Four swivel casters carry the corners of a 300 kg floor robot, and each needs a plate that joins it to the end of a 15 mm thick upright steel arm, 1,200 plates a year. From the swivel axis and the caster's upper face, the arm ends 43 mm away with its middle 10 mm to one side, and stands from 8 mm below that face to 24 mm above it. The caster has an 84 x 84 mm top with four M8 screws on a 64 mm square, which reach 10 mm above the face, and its wheel presses up with as much as 1.5 kN, 28 mm from the swivel axis in any direction.

A plate butted against the arm's end would hang on one short weld. This one grips the arm with a fork: a 15.4 mm slot, 26 mm deep, takes the 15 mm arm with 0.2 mm on each side, so weld runs along both flanks as well as the end. The flanks are welded above and below, the end above only: underneath, the caster's top begins 1 mm from the arm, and a bead there would hold it off the plate.

The slot sits 10 mm off the swivel axis, where the arm is. The prongs are 14 mm wide at their tips and widen into the 84 mm square that backs the caster's top.

The worst bending is at the arm's end, with the wheel trailing away from it: 1.5 kN x (43 + 28) mm = 107 N m. Across about 82 mm of 10 mm plate that gives 78 MPa. Just behind, the slot leaves about 66 mm in the two prongs; if they take it all, they see 97 MPa, still well within S355. The same 10 mm takes the full reach of the M8 screws in tapped holes, so no nuts are needed above. Laser cutting gives the whole outline, and tapping finishes the plate.

CAD program (CadQuery, mm):

```python
"""Caster plate."""

import cadquery as cq

ARM_T, PLATE_T = 15, 10
CASTER_OFFSET = 10
CASTER_TOP = (84, 84)
CASTER_BOLTS = (64, 64)
ARM_END = 43
TONGUE = 26

(length, width), slot = CASTER_TOP, ARM_T / 2 + 0.2
tip = -ARM_END - TONGUE

part = (
    cq.Workplane("XY")
    .polyline([
        (length / 2, -width / 2),
        (length / 2, width / 2),
        (-length / 2, width / 2),
        (tip, slot + 14 - CASTER_OFFSET),
        (tip, slot - CASTER_OFFSET),
        (-ARM_END, slot - CASTER_OFFSET),
        (-ARM_END, -slot - CASTER_OFFSET),
        (tip, -slot - CASTER_OFFSET),
        (tip, -slot - 14 - CASTER_OFFSET),
        (-length / 2, -width / 2),
    ])
    .close()
    .extrude(PLATE_T)
)
part = part.edges("|Z and (>Y or <Y)").fillet(10)
part = part.edges("|Z and <X").edges(">Y or <Y").fillet(4)

result = (
    part.faces(">Z")
    .workplane(origin=(0, 0, 0))
    .rarray(*CASTER_BOLTS, 2, 2)
    .hole(8)
)
```
